Design the outer segment's soft body for the index and little fingers of a prosthetic hand. It gives the finger its shape and its grip.

Datum: the outer joint's axis; distances run toward the tip.

- Bone: a steel tang 3 mm thick, 5 mm high as far as 8.6 mm, then tapering to 3 mm at its rounded end at 35 mm. This part is fixed on it for good.
- Base segment: ends in a barrel of 8.6 mm radius about the joint. This part swings round it without rubbing.
- Fully bent, about 116°, it folds against a crease whose face lies 6.3 mm on the gripping side of the joint.
- Fingers stand 20 mm apart.
- The finger should end 40 to 48 mm from the joint.
- It pinches a pencil with up to 15 N, 36 mm from the joint, and takes knocks of 50 N.
- Skin grease, soap, rain.
- 400 a year.

Grip and knocks both call for rubber, and grease and soap for nitrile. It is compression moulded, which needs only a simple mould at 400 a year, and bonded to the tang.

The body is about 14 to 15 mm wide, so neighbours 20 mm apart keep some 5 mm between them. It ends in a dome 44 mm from the joint, 9 mm beyond the steel, so a knock on the end meets rubber first. The pinch falls 1 mm beyond the steel. Just short of it, at the tang's end, about 4 mm of rubber lie between the tang and the gripping face, enough to mould itself round a pencil.

The tang's slot follows its taper with 0.05 mm all round for glue.

At the joint the rubber is hollowed to 8.9 mm radius, which clears the barrel by 0.3 mm. The heel on the gripping side is cut back along the line of the crease, as it lies when the finger is fully bent. Without that cut the heel would jam there before the joint reached its stop.

CAD program (CadQuery, mm):

```python
"""Short fingertip. The origin lies on the outer joint's axis, which runs along y; the tip points toward -x, and the gripping face down."""

import math
import cadquery as cq

STOP_MARGIN = 2
FINGER_L, FINGER_LINK_L = 38, 37.6
ANCHOR_R, ANCHOR_ANGLE, CRANK_R = 5.5, 45, 5
ANCHOR = (-ANCHOR_R * math.cos(math.radians(ANCHOR_ANGLE)), ANCHOR_R * math.sin(math.radians(ANCHOR_ANGLE)))
CORE_T = 3
TANG_W = 5
TANG_END_W = 3
TANG_L = 35
FINGER_CRANK = 34  # from the outer segment's line round to its link post
KNUCKLE_RANGE = (-10, 80)
COVER_GAP = 0.3
GLUE_GAP = 0.05
NOSE_R = 8.6
CREASE_Z = -6.3
SHORT_TIP = [(-4, 7.9, -7, 8.3, 0, 2.6, 2.5), (-12, 7.5, -7.6, 7, -0.5, 2.4, 2.6), (-22, 7.1, -7.2, 5.4, -0.8, 2.4, 2.6), (-30, 7, -6.2, 5.6, -0.3, 2.4, 2.5), (-37.5, 7.2, -5.4, 7.4, 1, 2.3, 2.3)]
TIP_DOME = 6.5


def polar(r, angle):
    return r * math.cos(math.radians(angle)), r * math.sin(math.radians(angle))


def crank_angle(length, link, knuckle):
    """A link anchored beside the knuckle bends the outer joint along with it. This is how far the link's post on the outer segment stands round from the base segment's line, at that angle of the knuckle."""
    x, z = polar(-length, knuckle)
    dx, dz = ANCHOR[0] - x, ANCHOR[1] - z
    span = math.hypot(dx, dz)
    opening = math.degrees(math.acos((span**2 + CRANK_R**2 - link**2) / (2 * span * CRANK_R)))
    return 180 + math.degrees(math.atan2(dz, dx)) - opening - knuckle


def oval(centre, across, up, down, above, below, points=24):
    """Points round a superellipse about centre; across, up and down are its half axes."""
    places = []
    for k in range(points):
        c, s = polar(1, 360 * k / points - 90)
        n = above if s > 0 else below
        r = (abs(c) ** n + abs(s) ** n) ** (-1 / n)
        places.append(centre + across * (r * c) + (up if s > 0 else down) * (r * abs(s)))
    return places


def loop(places):
    """A smooth closed wire through an even number of points, in two halves."""
    half = len(places) // 2
    headings = [(places[k + 1] - places[k - 1]) * 0.5 for k in (0, half)]
    runs = ((places[:half + 1], headings), (places[half:] + places[:1], headings[::-1]))
    return cq.Wire.assembleEdges([cq.Edge.makeSpline(run, tangents=ends, parameters=[float(k) for k in range(half + 1)], scale=False) for run, ends in runs])


def faired(rows, steps, count):
    """count rows at even steps, on curves that pass through the given rows and never overshoot them."""
    rates = [[(v - u) / h for u, v in zip(a, b)] for a, b, h in zip(rows, rows[1:], steps)]
    slopes = [rates[0], *([2 * p * q / (p + q) if p * q > 0 else 0 for p, q in zip(a, b)] for a, b in zip(rates, rates[1:])), rates[-1]]
    out = []
    for i in range(count):
        s, k = i * sum(steps) / (count - 1), 0
        while k < len(steps) - 1 and s > steps[k]:
            s, k = s - steps[k], k + 1
        t, h = s / steps[k], steps[k]
        out.append([(1 + 2 * t) * (1 - t) ** 2 * a + t * (1 - t) ** 2 * h * p + t * t * (3 - 2 * t) * b + t * t * (t - 1) * h * q for a, b, p, q in zip(rows[k], rows[k + 1], slopes[k], slopes[k + 1])])
    return out


def domed(rows, depth):
    """The rows with their last one closed by a dome that reaches depth further along x."""
    x, w, z0, z1, mid, above, below = rows[-1]
    return [*rows, *((x + depth * math.sqrt(1 - f * f), w * f, mid + (z0 - mid) * f, mid + (z1 - mid) * f, mid, above, below) for f in (0.93, 0.8, 0.6, 0.4, 0.15))]


def body(rows, count=18):
    """A smooth solid along x through the rows."""
    steps = [math.dist(a[:2], b[:2]) for a, b in zip(rows, rows[1:])]
    return cq.Solid.makeLoft([loop(oval(cq.Vector(x, 0, mid), cq.Vector(0, w, 0), cq.Vector(0, 0, z1 - mid), cq.Vector(0, 0, z0 - mid), above, below)) for x, w, z0, z1, mid, above, below in faired(rows, steps, count)])


def sideways(outline, width):
    """A prism on an outline in side view, width wide about y = 0."""
    return cq.Workplane("XZ").polyline(outline).close().extrude(width / 2, both=True)


def barrel(radius, width, tail):
    """A barrel about the y axis, drawn out backward to tail."""
    return (
        cq.Workplane("XZ")
        .moveTo(0, radius)
        .threePointArc((-radius, 0), (0, -radius))
        .lineTo(tail, -radius)
        .lineTo(tail, radius)
        .close()
        .extrude(width / 2, both=True)
    )


FINGER_STOPS = [crank_angle(FINGER_L, FINGER_LINK_L, end + side * STOP_MARGIN) - FINGER_CRANK for end, side in zip(KNUCKLE_RANGE, (-1, 1))]  # the outer joint's angles there


def tang(length, thickness, by=0.0):
    """The bone in a rubber tip: parallel as far as the finger barrel's radius, and then tapered."""
    root, end, neck = TANG_W / 2 + by, TANG_END_W / 2 + by, -NOSE_R
    nose = TANG_END_W / 2 - length
    return (
        cq.Workplane("XZ")
        .moveTo(0, root)
        .lineTo(neck, root)
        .lineTo(nose, end)
        .threePointArc((nose - end, 0), (nose, -end))
        .lineTo(neck, -root)
        .lineTo(0, -root)
        .close()
        .extrude(thickness / 2 + by, both=True)
    )


def flexed(angle):
    return cq.Location((0, 0, 0), (0, 1, 0), -angle)


def tip_room():
    """What a tip leaves free: the barrel of its joint, the slot for the core's tang and the heel that would meet the cover's crease."""
    heel = [(flexed(-FINGER_STOPS[1]) * cq.Location((x, 0, CREASE_Z - COVER_GAP))).toTuple()[0] for x in (3, 16)]
    outline = [*((x, z) for x, _, z in heel), (30, heel[1][2]), (30, heel[0][2])]
    return (
        barrel(NOSE_R + COVER_GAP, 30, 30)
        .union(tang(TANG_L, CORE_T, GLUE_GAP))
        .union(sideways(outline, 30))
    )


def tip_skin():
    return body(domed(SHORT_TIP, -TIP_DOME), 26)


result = cq.Workplane(obj=tip_skin()).cut(tip_room())
```
